Design the pillar that carries a gauge under test above a steel deck and holds the valve that isolates it. The datum is the centre of its underside, with z up and the operator towards -y.

- **Deck, 7.94 mm thick:** three M5 x 16 screws come up on a 54 mm circle, one of them at +y. A G1/8 tube fitting enters from below at y = 10, through a 22 mm hole.
- **Valve, facing the operator:** its bonnet has an M16 x 1 thread 11 mm long and a 30 mm hexagon. From the bonnet's seating face, the needle closes on a 4 mm hole at 30 mm. Its 9.8 mm collar works between 11 and 25 mm, and the O-ring on it stays between 17 and 23 mm. The outlet belongs at 27 mm. The knob has a 17 mm radius.
- **Top, on the axis:** an adapter with an M16 x 1 stud 9 mm long, sealed by an 18 x 2 O-ring.

Dry gas, -95 kPa to 3 bar. 200 a year.

The gas has to rise from the fitting, cross the valve seat and leave on the axis, and three straight drillings do it. A 5.5 mm riser at y = 10 meets the 4 mm seat hole. The valve's 10 mm bore passes the centre. A 3.5 mm passage climbs from there to the adapter.

Turned 303 bar, 68 mm in diameter, takes the 54 mm screw circle. A flat milled 27 mm from the axis seats the bonnet and puts the valve's outlet exactly on the centre line.

The valve's axis is 47 mm up, which leaves 30 mm under the knob for fingers. Above it come 5 mm of valve bore and 14.8 mm of threaded socket with its drill point, so the post is 68 mm high.

The top recess, 22 mm across and 1.5 mm deep, squeezes the adapter's O-ring by 25 %. A cone from 11.2 to 10 mm leads the needle's seal into its bore.

The part in FreeCAD (millimetres):

```python
"""Post."""

import FreeCAD as App
import Part
from FreeCAD import Vector
from math import copysign, cos, radians, sin, tan

# Threads are (d, pitch, start, end)
POINT = tan(radians(20)) / 2  # length of a 140 degree drill point, in diameters
PORT = (9.73, 0.907, 0, -8)  # G1/8
PASSAGE = 3.5  # gas drillings
VALVE_TAP = (16, 1, 0, -12.5)
VALVE_BORE, VALVE_BORE_END, VALVE_SEAT, SEAT_D, VALVE_OUTLET = 10, -29, -30, 4, -27
LEAD_IN = (11.2, -15, -16)  # for the needle's O-ring: mouth, from, to
POST_D = 68
POST_H = 68
POST_FLAT = -VALVE_OUTLET
POST_VALVE = App.Placement(Vector(0, -POST_FLAT, 47), App.Rotation(Vector(1, 0, 0), 90))
POST_PORT, POST_RISER = App.Placement(Vector(0, 10, 0), App.Rotation(Vector(1, 0, 0), 180)), 5.5
POST_SEAT_END, POST_RISER_END = -38, -49
POST_PCD, POST_TAP = 54, (5, 0.8, 0, 10)
POST_SOCKET, POST_RECESS = (16, 1, POST_H, POST_H - 10.5), (22, 1.5)


def core(thread):
    d, pitch, start, end = thread
    return round(d - pitch, 1)


def past(thread, pitches):
    """The z that lies so many pitches beyond a thread's end."""
    d, pitch, start, end = thread
    return end + pitches * copysign(pitch, end - start)


def circle_of(pcd, count, first):
    return [Vector(pcd / 2 * cos(radians(a)), pcd / 2 * sin(radians(a)), 0)
            for a in range(first, first + 360, 360 // count)]


def turned(z, *steps, on=App.Placement()):
    """Revolves, from z on, cylinders (diameter, to z) and cones (diameter, diameter, to z)."""
    points = [(0, z)]
    for *d, to in steps:
        points += [(d[0] / 2, z), (d[-1] / 2, to)]
        z = to
    corners = [Vector(x, 0, h) for x, h in dict.fromkeys(points + [(0, z)])]
    section = Part.Face(Part.makePolygon(corners + corners[:1]))
    solid = section.revolve(Vector(0, 0, 0), Vector(0, 0, 1), 360)
    return solid.transformed(on.toMatrix())


def drilled(d, start, end, on=App.Placement()):
    return turned(start, (d, end), (d, 0, end + copysign(POINT * d, end - start)), on=on)


def tapped(thread, on=App.Placement()):
    d, pitch, start, end = thread
    return [turned(start, (d, end), on=on),
            drilled(core(thread), start, past(thread, 1.6), on)]


def valve_cavity(on, seat_end):
    mouth, start, end = LEAD_IN
    return tapped(VALVE_TAP, on) + [
        turned(VALVE_TAP[3], (mouth, start), (mouth, VALVE_BORE, end), (VALVE_BORE, VALVE_BORE_END),
               (VALVE_BORE - 0.2, VALVE_SEAT), on=on),
        drilled(SEAT_D, VALVE_SEAT, seat_end, on),
    ]


POST_SCREWS = circle_of(POST_PCD, 3, 90)

post = Part.makeCylinder(POST_D / 2, POST_H)
post = post.makeChamfer(1, [e for e in post.Edges if isinstance(e.Curve, Part.Circle)])
post = post.cut(Part.makeBox(2 * POST_D, POST_D, 2 * POST_H, Vector(-POST_D, -POST_FLAT - POST_D, -POST_H / 2)))

cavities = valve_cavity(POST_VALVE, POST_SEAT_END)
cavities += tapped(POST_SOCKET)
cavities.append(turned(POST_H, (POST_RECESS[0], POST_H - POST_RECESS[1]), (PASSAGE, POST_VALVE.Base.z)))
cavities += tapped(PORT, POST_PORT)
cavities.append(drilled(POST_RISER, 0, POST_RISER_END, POST_PORT))
for place in POST_SCREWS:
    cavities += tapped(POST_TAP, App.Placement(place, App.Rotation()))

for cavity in cavities:
    post = post.cut(cavity)

result = post.removeSplitter()
Part.show(result)
```
